On a hand-held gauge, a sliding spindle must be locked lengthways at any setting, by fingers alone. The piece that does it sits on the spindle's tail, outside the frame.

- Datum: the frame's flat end face, 16 mm wide, with a 10.8 mm bore in its middle.
- The spindle's tail has an M11 x 1 thread and a 0.7 mm end chamfer. It projects 36.5 mm with the gauge fully open and 9.5 mm fully closed.
- Tightening must pull the tail outward against the end face. A feed ring on the same thread, in a slot 6 mm inside that face, stops the spindle against this pull, so that ring and lock squeeze the frame between them. A key keeps the spindle from turning.
- It must hold against 10 N along the axis.
- The tail must be covered at every setting, as it is knocked and splashed with coolant.
- Up to 60 mm is free beyond the end face.
- 1,500 a year.

A long closed nut does both jobs, locking and covering. It is 45 mm long and 16 mm across, turned from free-cutting steel 11SMnPb30, with a fine straight knurl for the fingers and satin chrome against coolant.

The M11 x 1 thread is 15 mm deep. With the gauge closed, only the tail's last 9.5 mm is engaged, less its chamfer, and that is ample: a finger torque of 0.5 N·m gives about 500 / (0.2 x 11) = 230 N, where 10 N must be held. Behind the thread the bore opens to 11.5 mm down to 39.5 mm, so the 36.5 mm tail never bottoms and the tap can run out.

A 14.5 mm neck bears on the frame and stays inside the 16 mm face. The far end is slightly domed, with a 1 mm radius at its edge.

The part in FreeCAD (millimetres):

```python
"""Clamp cap."""

from math import radians, sqrt, tan
import FreeCAD as App
import Part
from FreeCAD import Vector

FEED_D, FEED_PITCH = 11, 1  # M11 x 1, to fit the spindle's tail, whose crests are ground to slide in the frame's 10.8 mm bore
CAP_D, CAP_L, CAP_NECK_D, CAP_NECK_L, CAP_DOME, CAP_R = 16, 45, 14.5, 2.5, 1.5, 1
CAP_THREAD_L, CAP_ROOM_D, CAP_ROOM_L, CAP_DRILLED = 15, 11.5, 39.5, 41
BREAK = 0.3


def circles_at(shape, z):
    """The circular edges centred at height z."""
    edges = [e for e in shape.Edges if not e.Degenerated]  # the dome's pole has no curve
    return [e for e in edges if isinstance(e.Curve, Part.Circle) and abs(e.Curve.Center.z - z) < 1e-5]


step, end = (CAP_D - CAP_NECK_D) / 2, CAP_DOME - CAP_L
crown_r = ((CAP_D / 2) ** 2 + CAP_DOME**2) / (2 * CAP_DOME)
crown_mid = Vector(CAP_D / 4, 0, -CAP_L + crown_r - sqrt(crown_r**2 - (CAP_D / 4) ** 2))

side = Part.makePolygon(
    [
        Vector(0, 0, 0),
        Vector(CAP_NECK_D / 2, 0, 0),
        Vector(CAP_NECK_D / 2, 0, -CAP_NECK_L),
        Vector(CAP_D / 2, 0, -CAP_NECK_L - step),
        Vector(CAP_D / 2, 0, end),
    ]
)
crown = Part.Arc(Vector(CAP_D / 2, 0, end), crown_mid, Vector(0, 0, -CAP_L)).toShape()
axis = Part.LineSegment(Vector(0, 0, -CAP_L), Vector(0, 0, 0)).toShape()
profile = Part.Face(Part.Wire(side.Edges + [crown, axis]))
cap = profile.revolve(Vector(0, 0, 0), Vector(0, 0, 1), 360)  # with a fine straight knurl
cap = cap.makeFillet(CAP_R, circles_at(cap, end))
cap = cap.makeChamfer(BREAK, circles_at(cap, 0))

# The threaded bore, the room behind it and the drilled end with the drill's point
drill_r = (FEED_D - FEED_PITCH) / 2
bore = Part.Face(
    Part.makePolygon(
        [
            Vector(0, 0, 0),
            Vector(FEED_D / 2, 0, 0),
            Vector(FEED_D / 2, 0, -CAP_THREAD_L),
            Vector(CAP_ROOM_D / 2, 0, -CAP_THREAD_L),
            Vector(CAP_ROOM_D / 2, 0, -CAP_ROOM_L),
            Vector(drill_r, 0, -CAP_ROOM_L),
            Vector(drill_r, 0, -CAP_DRILLED),
            Vector(0, 0, -CAP_DRILLED - drill_r * tan(radians(20))),
            Vector(0, 0, 0),
        ]
    )
).revolve(Vector(0, 0, 0), Vector(0, 0, 1), 360)

result = cap.cut(bore)
Part.show(result)
```
